The front caster of a robot vacuum cleaner swivels on this stem, endlessly and with little friction. Take the chassis's thrust face as zero, up as positive.

- Chassis: a greased plastic bore, 3.0 mm at zero and 3.25 at +11.8, where its boss ends. The thrust face is 7 across.
- Retention on top: a DIN 6799 clip, size 2.3, 0.6 thick. A circuit board lies at +14.5.
- Fork: a plastic hub from -5.2 to -0.3 with a 4.11 bore, to be fixed to the stem for good.
- Roller: 18 in diameter, its axis 8 behind the stem and at -14.5.

The nose normally rests on it with 2 N. If someone sets the robot down nose first, it takes the full 22 N at the roller. Floors may be damp. We build 100,000 robots a year, with one stem each.

Bending decides the journal. Set down nose first, the robot tilts by up to 16° before its belly touches, and the roller's load then passes 8 cos 16° + 14.5 sin 16° = 11.7 mm from the foot of the journal. With 22 N there, a 2.85 mm stem sees 257 / 2.27 = 113 MPa, well within 304 stainless, which also stands damp floors. It leaves 0.15 clearance at the bottom of the bore.

The seat for the fork is 4.2 in diameter and knurled, and is pressed into the 4.11 hub. Its upper end is the shoulder that carries the nose. The shoulder stands 0.3 above the hub, so only a narrow ring rubs, at about 1.8 mm radius, and the caster turns easily. A 5.8 head below the hub stops the fork from dropping off when the robot is lifted. It is 1.1 thick, to stay clear of the roller.

The clip's groove, 2.3 in diameter, starts at +12.3 and leaves 0.5 of end play. This clip is listed for shafts from 3 mm, so its hold needs a test. I head the stem from wire and roll the knurl and groove.

The part in build123d (millimetres):

```python
"""Caster stem, upright as fitted. Heights are from the floor: the chassis's thrust face, zero in the brief, is at 23.5."""

from build123d import *

ADD, CUT = Mode.ADD, Mode.SUBTRACT
DRAFT = 1.0
STEM_D, STEM_SEAT_D, STEM_HEAD_D, STEM_GROOVE_D, STEM_SEAT_Z, STEM_TOP_Z = 2.85, 4.2, 5.8, 2.3, 18.3, 37.2
THRUST_Z = 23.5
CASTER_BOSS_Z = 35.3
CLIP_Z = CASTER_BOSS_Z + 0.5
CLIP_T = 0.6


def discs(points, d):
    with BuildSketch() as s:
        with Locations(*points):
            Circle(d / 2)
    return s.sketch


def disc(d):
    return discs([(0, 0)], d)


def outline(corners, r=0):
    """A polygon through (x, y) or (x, y, corner radius)."""
    with BuildSketch() as s:
        Polygon(*[c[:2] for c in corners], align=None)
        for c in corners:
            if radius := (c[2] if len(c) > 2 else r):
                fillet(s.vertices().sort_by_distance((*c[:2], 0))[0], radius)
    return s.sketch


def merged(*sketches, less=()):
    with BuildSketch() as s:
        add(list(sketches))
        for hole in less:
            add(hole, mode=CUT)
    return s.sketch


def pad(sketches, wide, narrow, draft=DRAFT, mode=ADD):
    """Extrudes sketches from the height wide to the height narrow, with draft."""
    faces = [Pos(0, 0, wide) * f for s in (sketches if isinstance(sketches, list) else [sketches]) for f in s.faces()]
    return extrude([f if f.normal_at().Z * (narrow - wide) > 0 else -f for f in faces], abs(narrow - wide), taper=draft, mode=mode)


def turned(profile, at=(0, 0), mode=ADD):
    """Revolves a profile of (r, z) about the upright through at."""
    return revolve(Pos(*at) * Plane.XZ.location * outline(profile).face(), Axis((*at, 0), (0, 0, 1)), mode=mode)


def stem_profile():
    """Knurled above its head, where the fork is pressed on (drawn plain, at the knurl's mean diameter); its narrow shoulder carries the robot's nose."""
    head, seat, journal = STEM_HEAD_D / 2, STEM_SEAT_D / 2, STEM_D / 2
    return [(0, STEM_SEAT_Z - 1.1), (head - 0.4, STEM_SEAT_Z - 1.1), (head, STEM_SEAT_Z - 0.7), (head, STEM_SEAT_Z), (seat, STEM_SEAT_Z), (seat, THRUST_Z),
            (journal, THRUST_Z), (journal, STEM_TOP_Z - 0.3), (journal - 0.3, STEM_TOP_Z), (0, STEM_TOP_Z)]


with BuildPart() as p:
    turned(stem_profile())
    pad(merged(disc(6), less=[disc(STEM_GROOVE_D)]), CLIP_Z, CLIP_Z + CLIP_T + 0.05, 0, CUT)

result = p.part
```
